Design the fin block for a small refrigerator's condenser.
- Eight copper tubes, 7.94 mm outside, run through it: two rows 32 mm apart along the airflow, each of four tubes at 32 mm pitch. They are expanded into the fins.
- It sits in a sheet-metal housing 240.2 mm wide between its end walls, 143 mm high and 93 mm deep. A 120 mm fan on the front wall needs some free space before the fins.
- Heat to reject: about 210 W, with the tubes no more than 15 °C above the room air.
- Room air enters from the rear and brings dust, which is brushed out from that side.
- 3,000 blocks a year.

Thin aluminium plates on a fin press suit this: 79 plates to a block makes 237,000 a year. Each plate is 0.2 mm thick, 64 mm deep and 140 mm high, which gives each tube row 32 mm of fin and leaves 29 mm of the housing's depth free.

One plate has 2 × (64 × 140 − 8 × 57) = 17,000 mm² of surface, so the block has 1.34 m². At an assumed 20 W/m²K that is 27 W/K, and 210 W needs about 8 °C between the tubes and the air that passes them. That air warms too: at an assumed 100 m³/h, which carries 33 W/K, by about 6 °C, or 3 °C on average. So the tubes stand about 11 °C above the room air, within the 15 °C allowed. A test must confirm it.

The pitch is 3 mm. Closer plates would add surface, but they would hold dust and stop a brush. Collars round each hole grip the expanded tubes and carry heat into the plate. The holes are 8.1 mm, so the tubes slide in with 0.16 mm to spare, and are then expanded to about 8.2 mm. Holes for a press fit, say 7.85 mm, would be 0.09 mm smaller than the tubes, which then couldn't be slid through 79 thin collars. Flanges along the top and bottom edges space the plates and close those sides, so air can only pass from rear to front.

The press gives every plate flanges 3 mm deep, so the block is 79 × 3 = 237 mm long and leaves 3.2 mm of the housing's width free. An error of 0.01 mm a plate takes 0.8 mm of that. 80 plates would leave only 0.2 mm, and 81 would be 243 mm long, 2.8 mm too much; 79 have only 2.5% less surface than 81. The block stands with the last plate's flanges against one end wall, and the 3.2 mm gap between the first plate and the other wall is little wider than the 2.8 mm between two plates, so hardly any air is lost there. The other way round, the last plate would be 6 mm from its wall, and more air would slip past.

The part in build123d (millimetres):

```python
"""Condenser fins. Plates stacked along z, with collars on the tubes, spaced by flanges on the two sides that close the axis named. In the housing z runs from end wall to end wall, x along the airflow, and y is up."""

from build123d import *

Z = Vector(0, 0, 1)
CUT = Mode.SUBTRACT
ON_BASE = (Align.CENTER, Align.CENTER, Align.MIN)
TUBE_PITCH = 32
FIN_HOLE = 8.1  # the 7.94 tubes slide in, and are then expanded to about 8.2
FIN = 0.2
FIN_PITCH = 3
CONDENSER_PLATES = 79  # 237 long, in a housing of 240.2
CONDENSER_FIN = (64, 140)
CONDENSER_PASSES = 4


def post(d, low, high, places=((0, 0),), taper=0, mode=Mode.ADD):
    """Cylinders along z, d across at the level low and narrowing by the taper toward high."""
    with BuildSketch(Plane.XY.offset(low)) as rounds, Locations(*places):
        Circle(d / 2)
    extrude(rounds.sketch, high - low, taper=taper, mode=mode) if high > low else extrude(rounds.sketch, low - high, dir=-Z, taper=taper, mode=mode)


def tube_levels(passes):
    return [(k - (passes - 1) / 2) * TUBE_PITCH for k in range(passes)]


CONDENSER_TUBES = [(y, z) for y in tube_levels(2) for z in tube_levels(CONDENSER_PASSES)]
size = CONDENSER_FIN
count = CONDENSER_PLATES
tubes = CONDENSER_TUBES
closed = "y"

(w, h), length = size, count * FIN_PITCH  # the last plate has its flanges too
with BuildPart() as fins:
    with Locations(*[(0, 0, z) for z in range(0, length, FIN_PITCH)]):
        Box(w, h, FIN, align=ON_BASE)
    post(FIN_HOLE + 2 * FIN, 0, length, tubes)
    with GridLocations(w - FIN, 0, 2, 1) if closed == "x" else GridLocations(0, h - FIN, 1, 2):
        Box(*((FIN, h) if closed == "x" else (w, FIN)), length, align=ON_BASE)
    post(FIN_HOLE, 0, length + FIN, tubes, mode=CUT)

result = fins.part
```
